- Purpose: clamps an encoder board and guards the turning end of a motor's shaft.
- Datum: the board's outer face, on the shaft's axis; distances run outward, and positions (x, y) are as seen from the motor.
- Board: 28 mm square where the cap lies. M2.5 screws pass at (11, 11) and (−11, −11). Pegs of 1.5 mm diameter at (−11, 11) and (−6.5, −12) stand 1.2 mm proud.
- Shaft: 5 mm in diameter, ending at 5.2 mm. A screwdriver must reach the slot in its end, 0.8 mm wide and 1.5 mm deep.
- An outer cover lies at 6.8 mm, with a 5.6 mm hole on the axis.
- No path may admit a 1 mm wire to the encoder.
- Shaft speed 3,000 rpm; about 80 °C.
- 4,000 caps a year.

The cap must press evenly on the board near a hot motor, so it is moulded in glass-filled PBT.

A 28 mm square flange, 1.5 mm thick, spreads the force of two screws. The pegs enter 1.7 mm holes in it, so cap and board share the same location.

The shaft's end needs a guard that still admits a screwdriver. A dome 18 mm in diameter rises 6.2 mm, to within 0.6 mm of the outer cover. Its 5.6 mm hole lines up with the cover's. The dome's end wall begins at 4.7 mm, so the shaft's tip sits 0.5 mm inside the hole and nearly fills it, with a gap of 0.3 mm all round. A 1 mm wire is stopped at both gaps. The shaft's slot runs 1 mm past the end wall into the dome, but is only 0.8 mm wide, so it stops the wire too.

Walls are 1.5 mm throughout, which lets the piece cool evenly. The dome has 3° of draft and draws straight off its core.

The model, in build123d:

```python
"""Encoder cap. Holds the board down and guards the shaft's tail; z = 0 lies on the board, and the cap rises toward -z; x and y are as seen from the motor."""

from build123d import *

IN_DRAFT = 3
MOTOR_W = 28
MOTOR_CLEAR = 2.7
ENCODER_BOLT_UV = 11
ENCODER_R = 3
ROOT_R = 0.5
PEGS = ((-11, 11), (-6.5, -12))
PEG_D = 1.5
CAP_T, CAP_D, CAP_L, CAP_HOLE = 1.5, 18, 6.2, 5.6
COVER_DRAFT = 1
ENCODER_BOLTS = [(side * ENCODER_BOLT_UV, side * ENCODER_BOLT_UV) for side in (-1, 1)]
PEG_HOLE = PEG_D + 0.2

with BuildPart() as cap:
    with BuildSketch():
        RectangleRounded(MOTOR_W, MOTOR_W, ENCODER_R)
    extrude(amount=-CAP_T, taper=COVER_DRAFT)
    with BuildSketch():
        Circle(CAP_D / 2)
    extrude(amount=-CAP_L, taper=IN_DRAFT)
    fillet(cap.faces().sort_by(Axis.Z)[0].edges(), CAP_T)
    fillet(cap.faces().filter_by(Plane.XY).sort_by(Axis.Z)[1].inner_wires().edges(), ROOT_R)
    with BuildSketch():
        Circle(CAP_D / 2 - CAP_T)
    extrude(amount=CAP_T - CAP_L, taper=IN_DRAFT, mode=Mode.SUBTRACT)
    fillet(cap.faces().filter_by(Plane.XY).sort_by(Axis.Z)[1].edges(), ROOT_R)
    Hole(CAP_HOLE / 2)
    with Locations(*ENCODER_BOLTS):
        Hole(MOTOR_CLEAR / 2 + 0.1)
    with Locations(*PEGS):
        Hole(PEG_HOLE / 2)

result = cap.part
```
